- Keeps the heat of a metal tray, up to 130 °C, from the walls and controls of the case round it.
- Datum: centre of the tray's underside, front towards −x, mm.
- The tray's outside is 116 × 326 near its floor, with 10 mm corners. Its walls lean out by 2°. A rim juts out above z 45.
- Nearest parts: rear case wall at x 74.8, a capillary tube at x −80, and a fuse holder below z −15.7.
- An insulating mat, 114 × 324, lies under the tray from z −15 to −10.
- On the front, a sensor with its screw and washer takes up y 12 to 26 and must stay within reach.
- Wires and an earth tab leave forward below z 0, between y −50 and 85.
- Dabs of silicone hold it to the tray's walls.
- One per heater, 1,000 a year.

The tray's outline is long and simple, so a straight strip of glass-fibre felt, cut with a steel-rule die and wrapped round, does the work of a shaped part. Felt also takes up the 2° lean of the walls.

- It is 10 mm thick. At the rear this leaves 6.8 mm of air before the case wall.
- It is 56 mm high, from z −14 to 42: under the rim at the top, and 4 mm past the mat's upper face at the bottom, so the two close the hot space except at the notch and a 1 mm slit round the mat.
- The strip's ends stop 24 mm apart at the front, at y 3 and 27. The sensor and its washer sit in that gap and can be fitted after the collar.
- A notch 156 mm long and 16 mm high runs along the lower front edge, up to z 2. The wires and the earth tab pass out through it.

The model, in FreeCAD:

```python
"""Insulation collar. Its lower edge is at z 0 here, which is z -14 from the tray's underside."""

import math

import FreeCAD as App
import Part
from FreeCAD import Vector

BAY_W = 106
BAY_L = 316
OVERHANG = 1.5
TRAY_W = BAY_W + 2 * OVERHANG
TRAY_L = BAY_L + 2 * OVERHANG
TRAY_R = 6.5
WALL = 3.5
BULB_Y = 15
FELT, COLLAR_H, COLLAR_GAP, NOTCH_L, NOTCH_H = 10, 56, 24, 156, 16


def round_tray(off):
    """The outline that lies so far outside the tray's floor."""
    x, y, r = TRAY_W / 2 + off, TRAY_L / 2 + off, TRAY_R + off
    cx, cy = x - r, y - r  # corner centres
    d = r * math.sqrt(0.5)
    edges = [
        Part.LineSegment(Vector(-cx, -y, 0), Vector(cx, -y, 0)),
        Part.Arc(Vector(cx, -y, 0), Vector(cx + d, -cy - d, 0), Vector(x, -cy, 0)),
        Part.LineSegment(Vector(x, -cy, 0), Vector(x, cy, 0)),
        Part.Arc(Vector(x, cy, 0), Vector(cx + d, cy + d, 0), Vector(cx, y, 0)),
        Part.LineSegment(Vector(cx, y, 0), Vector(-cx, y, 0)),
        Part.Arc(Vector(-cx, y, 0), Vector(-cx - d, cy + d, 0), Vector(-x, cy, 0)),
        Part.LineSegment(Vector(-x, cy, 0), Vector(-x, -cy, 0)),
        Part.Arc(Vector(-x, -cy, 0), Vector(-cx - d, -cy - d, 0), Vector(-cx, -y, 0)),
    ]
    return Part.Face(Part.Wire([e.toShape() for e in edges]))


# One strip; its ends stop either side of the sensor, over a notch for the leads
up = Vector(0, 0, COLLAR_H)
collar = round_tray(WALL + FELT).extrude(up).cut(round_tray(WALL).extrude(up))
for length, height in ((COLLAR_GAP, COLLAR_H), (NOTCH_L, NOTCH_H)):
    corner = Vector(-TRAY_W / 2 - 2 * FELT, BULB_Y - length / 2, 0)
    collar = collar.cut(Part.makeBox(4 * FELT, length, height, corner))

result = collar.removeSplitter()
Part.show(result)
```
